A spring balancer swings between two lugs of a robot's frame, on one pin at each side. Distances run inward from the lug's outer face: the lug has a 46 mm bore and is 42 mm thick, the balancer's boss begins at 45 mm, and a composite bush of 40 mm bore fills its first 25 mm. Three M8 threads on a 63 mm circle surround the lug's bore. Each pin bears half of the springs' 31 kN while the balancer swings slowly, and the pair must also keep the balancer midway between the lugs. The pins go in from outside, once the balancer hangs in place. At 400 robots a year, 800 pins are needed.

The pin has two diameters because it has two jobs. Its 45.96 mm body fills the lug and ends 44.7 mm in, 0.3 mm short of the boss. The two bodies face each other and keep the balancer in the middle without separate thrust washers. The journal beyond is 39.96 mm and runs to 68 mm, so it covers 23 mm of the bush.

The load is 15.6 kN a pin. That is 15,600 / (40 x 23) = 17 MPa on the bush, and about 29 MPa of bending at the step. The bush and the shoulder set the size, and strength follows.

42CrMo4 is turned from bar, and the journal is ground for the bush. A flange of 80 x 8 mm with three 9 mm holes takes the M8 screws, which stop the pin from turning or creeping out. All steps shrink toward the tip, so it slides in from outside.

The part in FreeCAD (millimetres):

```python
"""Trunnion pin. z = 0 is the lug's outer face, on which the flange sits; the pin reaches inward along -z."""

import math
import FreeCAD as App
import Part
from FreeCAD import Vector


def polar(radius, angle):
    return radius * math.cos(math.radians(angle)), radius * math.sin(math.radians(angle))


def ring(d, count):
    return [polar(d / 2, 360 * k / count) for k in range(count)]


LEAD_IN = 0.6
SLIDE = 0.04
CLEAR = {3: 3.4, 4: 4.5, 5: 5.5, 6: 6.6, 8: 9, 10: 11, 12: 13.5, 16: 17.5, 24: 28}
TRUNNION_GAP = 183
TRUNNION_LUG = 42
PIN_D, PIN_BODY, PIN_FLANGE, PIN_CIRCLE = 40, 46, (80, 8), 63  # nominal journal and body; flange's diameter and thickness; screws' circle
BOSS_FACE = 180
BUSH_L = 25

body_end = TRUNNION_LUG + TRUNNION_GAP - BOSS_FACE - 0.3
pin_end = TRUNNION_LUG + BUSH_L + 1
pin_r = (PIN_D - SLIDE) / 2
body_r = (PIN_BODY - SLIDE) / 2
flange_r, flange_t = PIN_FLANGE[0] / 2, PIN_FLANGE[1]

# The half section (radius, level), with all outer corners chamfered
profile = [
    (0, -pin_end),
    (pin_r - LEAD_IN, -pin_end),
    (pin_r, -pin_end + LEAD_IN),
    (pin_r, -body_end),
    (body_r - LEAD_IN, -body_end),
    (body_r, -body_end + LEAD_IN),
    (body_r, 0),
    (flange_r - LEAD_IN, 0),
    (flange_r, LEAD_IN),
    (flange_r, flange_t - LEAD_IN),
    (flange_r - LEAD_IN, flange_t),
    (0, flange_t),
]
points = [Vector(r, 0, z) for r, z in profile]
half = Part.Face(Part.makePolygon(points + points[:1]))
piece = half.revolve(Vector(0, 0, 0), Vector(0, 0, 1), 360)

# Screw holes
holes = [Part.makeCylinder(CLEAR[8] / 2, flange_t + 2, Vector(x, y, -1)) for x, y in ring(PIN_CIRCLE, 3)]
piece = piece.cut(holes)

result = piece
Part.show(result)
```
